Between the side wall and the lid of a laser cabinet there is a gap to bridge along its whole depth. This part closes it and carries the lid's edge.

Sizes are from the cabinet's middle plane, its front and the floor.
- Side wall: its upper edge, 1.5 mm thick, arrives at 45° and ends 198 mm out, at height 693. This bent edge starts 39.5 mm back; in front of it the flat wall follows the console only up to height 684.8, 25.6 mm back, and stays at that height.
- Lid: 1.5 mm sheet, its outside 205 mm out, its lower edge at height 720.
- Console at the front: a plane that starts at height 664 and rises backward at 39°. The part must end under it.
- Rear panel at 745 mm.
- Load: the lid with about 2 kg of operating units on it, and hands that lean on it.
- All joints are welded and must look straight from outside.

300 cabinets a year, one of this hand in each.

An angle of 1.5 mm DC01 does it, laser cut and bent once with a 1.5 mm inside radius. It has the lid's thickness, so the upright leg butts against the lid with both faces flush.

The upright leg runs from 693 to 720 mm. The level leg is 14 mm wide, from 205 mm out to 191, so the side wall's edge at 198 meets it in the middle and there is room for a weld. Without that leg, a 45° edge would have to meet the lid's edge directly, with nothing to locate either. The bend also keeps the long edge straight while it is stitch-welded.

The front end of the upright leg and its bend is cut at the console's 39°, from 37.7 mm back, so the console plate lies on it. The level leg ends square at 37.7 mm, where its upper face meets the console. If it ended at 39.5 mm, behind the cut through the bend, a slot 1.5 mm high would stay open between leg and console. The rail is welded in and powder coated with the cabinet.

The rail alone can't close the front corner: with the side wall's 45° edge starting 39.5 mm back, a triangular hole 14 mm long and 10 mm high stays open between side wall, console and rail. The side wall's designer is asked to run that edge on forward to the console's underside and to cut it along the console, from 25.6 mm back at height 684.8 to 35.8 mm back at 693. What is then left in front of the level leg is 1.9 mm long and 1.5 mm high, and the weld closes it.

The part in FreeCAD (millimetres):

```python
"""Right rail."""

import math
import FreeCAD as App
import Part
from FreeCAD import Vector


class CABINET:
    wide = 410
    long = 745
    door_top = 662
    seam = 720
    top = 786
    t = 1.5
    slope = 39


SHEET_R = 1.5  # inside radius of a brake bend


class RAIL:  # between side and lid; the side's top edge is bent in to meet its flange
    z = 693
    flange = 14


SIDE_X = CABINET.wide / 2


def slope_y(z):
    """Where the console's underside passes the height z."""
    return (z - CABINET.door_top - 2) / math.tan(math.radians(CABINET.slope))


def folded(x0, x1, z0, z1, y, t, radius):
    """The section of a sheet: its outer face runs from x0 to x1 at z0, then turns up to z1."""
    outer_r = radius + t
    cx, cz = x1 - outer_r, z0 + outer_r  # centre of the bend
    k = math.sqrt(0.5)
    a = Vector(x0, y, z0)
    b = Vector(cx, y, z0)
    c = Vector(x1, y, cz)
    d = Vector(x1, y, z1)
    e = Vector(x1 - t, y, z1)
    f = Vector(x1 - t, y, cz)
    g = Vector(cx, y, z0 + t)
    h = Vector(x0, y, z0 + t)
    outer_mid = Vector(cx + outer_r * k, y, cz - outer_r * k)
    inner_mid = Vector(cx + radius * k, y, cz - radius * k)
    edges = [
        Part.LineSegment(a, b).toShape(),
        Part.Arc(b, outer_mid, c).toShape(),
        Part.LineSegment(c, d).toShape(),
        Part.LineSegment(d, e).toShape(),
        Part.LineSegment(e, f).toShape(),
        Part.Arc(f, inner_mid, g).toShape(),
        Part.LineSegment(g, h).toShape(),
        Part.LineSegment(h, a).toShape(),
    ]
    return Part.Face(Part.Wire(edges))


RAIL_START = RAIL.z + CABINET.t + 0.05  # the level leg's upper face, and a little room under the console

front = slope_y(RAIL_START)
section = folded(SIDE_X - RAIL.flange, SIDE_X, RAIL.z, CABINET.seam, front, CABINET.t, SHEET_R)
rail = section.extrude(Vector(0, CABINET.long - front, 0))

# the room above the console's underside
above = Part.Face(Part.makePolygon([
    Vector(0, 0, CABINET.door_top + 2),
    Vector(0, slope_y(CABINET.top), CABINET.top),
    Vector(0, 0, CABINET.top),
    Vector(0, 0, CABINET.door_top + 2),
])).extrude(Vector(CABINET.wide, 0, 0))

result = rail.cut(above)
Part.show(result)
```
